This wall parts a hub motor from its greased gears; 400 a year. Datum: the motor housing's end face, plus toward the gears. The housing is 82.6 bore, with six M3 threads on radius 44.5. On the motor side, windings reach -2.5 at radius 32.8 to 40.3. Magnets reach -6 inside radius 30.9, round a 44 mm recess. The shaft's bearing, 24 outside and 6 wide, lies from -12 to -6 and needs 0.3 end play. It is sealed, and a 10.2 mm sun gear, driven by the shaft's end, reaches through the wall to the gears. On the gear side, three 8 mm pins on radius 25.2 carry gears between +5 and +15, each pushed sideways by 870 N and also held at its far end. Midway between them, three posts on radius 28.5 are fixed by M4 screws. Pins' shims and posts stand on a face at +4. A ring turns from +5 outward, and a 100 mm drum bore turns round it all. Motor heat should reach the drum.

6061 conducts the motor's heat, and a 99 mm rim leaves only 0.5 mm of air to the drum. I turn the spigot, 82.55, and the bearing seat in one chucking, so the shaft runs true to the housing.

The back is stepped to use the room the motor leaves. The plate is 8.5 thick out to radius 31.75, where pins and posts need depth, and 1.5 clear of the magnets. Over the windings it is 5.5, with 1 mm of gap. A 30 mm boss carries the bearing inside the recess, in a pocket 6.3 deep.

The pins press into reamed 7.98 holes and bottom on a step, with a 4 mm hole behind to push them out. The shield takes about half of each pin's load: 435 N on 8 × 6.3 is 9 MPa. The M3 screws are countersunk, since the ring passes 1 mm above.

CAD program (CadQuery, mm):

```python
"""Gear shield. z points toward the gears, and the brief's datum, the housing's end face, stands at z = 34."""

import math
import cadquery as cq

CLEAR = {3: 3.4, 4: 4.5, 5: 5.5, 6: 6.6, 8: 9, 10: 10.5}  # clearance holes
PRESS = 0.02
END_PLAY = 0.3  # between a pair of bearings, so that the tolerances of a stack cannot pinch them
SINK = 2.24  # countersink for ISO 10642, in screw diameters


def polar(radius, angle):
    return radius * math.cos(math.radians(angle)), radius * math.sin(math.radians(angle))


def circle_of(radius, count, first=0):
    return [polar(radius, first + 360 * k / count) for k in range(count)]


GEAR_MODULE = 0.7
SUN_TEETH = 12
PLANET_TEETH = 60
PLANETS_AT, POSTS_AT = circle_of(GEAR_MODULE * (SUN_TEETH + PLANET_TEETH) / 2, 3), circle_of(28.5, 3, 60)
FRONT_BEARING_W = 22
DRUM_BORE = 100
SHIELD_SCREWS = circle_of(44.5, 6, 30)
HOUSING_TO = 34
SHIELD_TO = 38
CAN_D = DRUM_BORE - 1
PLANET_PIN, PLANET_PIN_W = (8, 22), 31.3

edge = 0.3
hub_r, step_r, spigot_r, can_r = 30 / 2, 63.5 / 2, 82.55 / 2, CAN_D / 2
seat_r, bore_r = 24 / 2, 20 / 2
seat_to = FRONT_BEARING_W + 6 + END_PLAY

# Half the section, as (radius, z), with its outer corners chamfered
section = [
    (seat_r + edge, FRONT_BEARING_W),
    (hub_r - edge, FRONT_BEARING_W),
    (hub_r, FRONT_BEARING_W + edge),
    (hub_r, 29.5),
    (step_r - edge, 29.5),
    (step_r, 29.5 + edge),
    (step_r, HOUSING_TO - 1.5),
    (spigot_r - edge, HOUSING_TO - 1.5),
    (spigot_r, HOUSING_TO - 1.5 + edge),
    (spigot_r, HOUSING_TO),
    (can_r - edge, HOUSING_TO),
    (can_r, HOUSING_TO + edge),
    (can_r, SHIELD_TO - edge),
    (can_r - edge, SHIELD_TO),
    (bore_r + edge, SHIELD_TO),
    (bore_r, SHIELD_TO - edge),
    (bore_r, seat_to + edge),
    (bore_r + edge, seat_to),
    (seat_r, seat_to),
    (seat_r, FRONT_BEARING_W + edge),
]
body = cq.Workplane("XZ").polyline(section).close().revolve(360, (0, 0, 0), (0, 1, 0))

# Shield screws, then the M4 threads of the posts at their major diameter, then the planet pins' through holes
body = (
    body.faces(">Z").workplane(origin=(0, 0, SHIELD_TO))
    .pushPoints(SHIELD_SCREWS).cskHole(CLEAR[3], 3 * SINK, 90)
    .faces(">Z").workplane(origin=(0, 0, SHIELD_TO))
    .pushPoints(POSTS_AT + PLANETS_AT).hole(4)
)

# Reamed seats of the planet pins; each pin bottoms on a step
pin_r = (PLANET_PIN[0] - PRESS) / 2
pin_floor = PLANET_PIN_W + 0.4
reamer = (
    cq.Workplane("XZ")
    .polyline([(0, SHIELD_TO), (pin_r, SHIELD_TO), (pin_r, pin_floor), (0, pin_floor - 0.6 * pin_r)])
    .close()
    .revolve(360, (0, 0, 0), (0, 1, 0))
)
for x, y in PLANETS_AT:
    body = body.cut(reamer.translate((x, y, 0)))

result = body
```
